A small unmanned aeroplane has plug-on wing panels, each 1,275 mm long. A carbon tube fixed in each panel slides into the centre section, and this part receives it. Measure from the mouth, at the outer face of the centre section's end rib.
- The tube is 24.8 mm outside and enters 200 mm. It must slide by hand and have little rock.
- It brings 100 N m of bending at 4 g.
- The part is held in two 3 mm walls, at 0 to 3 mm and at 202.6 to 205.6 mm. They will be bored to suit.
- A spar runs alongside, its face 14 mm from the tube's axis. The part may touch it.
- The tube is plugged in outdoors, often wet, at down to -30 °C.
- 2,000 are needed a year.

The job is a long, straight, smooth bore, which drawn tube already has. I saw it from 6061-T6 tube of 28 mm outside and 1.5 mm wall. The 25 mm bore gives the carbon tube 0.2 mm of play. Over 200 mm that is a tilt of 0.001, or 1.3 mm at the panel's tip. Stock tube can be 0.2 mm out in the bore, which would use up that play or double it. So the tube must be ordered with a bore of 25.0 to 25.1 mm, and each piece tried with a 24.9 mm plug, 200 mm long. At 25.1 mm the tilt is 0.0015, or 1.9 mm at the tip. The outside just reaches the spar, 14 mm from the axis, so a thicker wall would not fit.

The length is 206.6 mm: flush at the mouth, and 1 mm through the inner wall, so both walls have a full glue line. The mouth is countersunk by 0.8 mm to lead the tube in. It should be anodised, because bare aluminium corrodes in contact with wet carbon. Machining from solid bar would waste most of the metal for the same shape.

The model, in CadQuery:

```python
"""Joiner sleeve. z = 0 at the inner end, and the mouth is at z = 206.6."""

import cadquery as cq

SEAM = 325
SEAM_GAP = 0.8
CENTRE_END = SEAM - SEAM_GAP / 2
BAY_WALL_X = 119
JOINER_D = 25
SLEEVE_D = 28
SLEEVE_MOUTH = 0.8


result = (
    cq.Workplane("XY")
    .circle(SLEEVE_D / 2)
    .circle(JOINER_D / 2)
    .extrude(CENTRE_END - BAY_WALL_X + 1)
    .faces(">Z")
    .edges(cq.selectors.RadiusNthSelector(0))
    .chamfer(SLEEVE_MOUTH)
)
```
